Each front corner of a mobile robot's base needs a signal light that people can see from ahead, from the side and from above.

The corner is a flat upright face at 45°, meeting a level lid 155 mm above the floor. Both are 1.5 mm sheet. A slot 10.1 mm wide runs up the middle of the face from 66 mm to the top. It continues into the lid, 10.5 wide and 18 deep from the face. The light fills both slots.

Behind the upright part sits an LED strip 60 long and 8 wide, centred 110 mm above the floor. It must glow evenly, without visible dots. The light bears no load but gets wiped and knocked by feet, between -10 and 45 °C. We use 200 a year, two on each machine.

To show in the face and in the lid without a joint at the edge, the light is a single L. Its profile is flat, so I laser cut it from 9.53 mm opal acrylic. The sheet's thickness becomes the width of the light and leaves 0.3 mm a side in the face's slot. Cast sheet this thick can come over 1 mm thicker, which wouldn't go in, so each sheet is measured before it is cut and must be 9.0 to 9.9 mm thick. At 200 a year that needs no mould.

The upright leg is 89.5 mm high and the top leg 18.4 long; both are 5.5 thick. They stand 0.5 mm proud of face and lid, and the outer corner has a 3 mm radius, so there is no sharp corner there to chip. Glue along both edges of the face's slot, laid from inside, holds the light. The end of the lid's slot stops the top leg after 0.1 mm, but lower down only the glue backs the light against a kick.

The LED strip is glued flat to the back of the upright leg, within its width. Its light crosses 5.5 mm of opal material, which spreads the dots, and some travels up into the top leg. The strip ends 14 mm above the foot of the light and 10 mm below the top leg, so the upright leg will be dimmer there, and 5.5 mm hides the dots only if they sit about that close together. How even both legs look has to be tried.

The part in build123d (millimetres):

```python
"""Front light. An L of opal acrylic, drawn inward and down from the top of its corner."""

from math import radians, sin, tan
from types import SimpleNamespace as Sizes
from build123d import *

SPAR = 9.53
FRONT_SLOT_Z = 155
FRONT_LIGHT = Sizes(low=66, depth=5, reach=18)


def outline(points, plane=Plane.XY):
    """A face inside the corners (u, v); a third number rounds that corner."""
    corners, edges, ends = [Vector(p[0], p[1]) for p in points], [], []
    for k, (corner, point) in enumerate(zip(corners, points)):
        radius = point[2] if len(point) > 2 else 0
        back, on = ((corners[n % len(corners)] - corner).normalized() for n in (k - 1, k + 1))
        half = radians(back.get_angle(on)) / 2
        start, stop = (corner + way * (radius / tan(half)) for way in (back, on))
        ends.append((start, stop))
        if radius:
            edges.append(Edge.make_three_point_arc(start, corner + (back + on).normalized() * (radius / sin(half) - radius), stop))
    edges += [Edge.make_line(a[1], b[0]) for a, b in zip(ends, ends[1:] + ends[:1]) if (a[1] - b[0]).length > 1e-6]
    face = Face(Wire.combine(edges)[0])
    return plane * (face if face.normal_at().Z > 0 else -face)


f, drop = FRONT_LIGHT, FRONT_SLOT_Z - FRONT_LIGHT.low
with BuildPart() as light:
    extrude(outline([(0.5, -drop), (0.5, 0.5, 3), (0.1 - f.reach, 0.5), (0.1 - f.reach, -f.depth), (-f.depth, -f.depth), (-f.depth, -drop)]), SPAR)

result = light.part
```
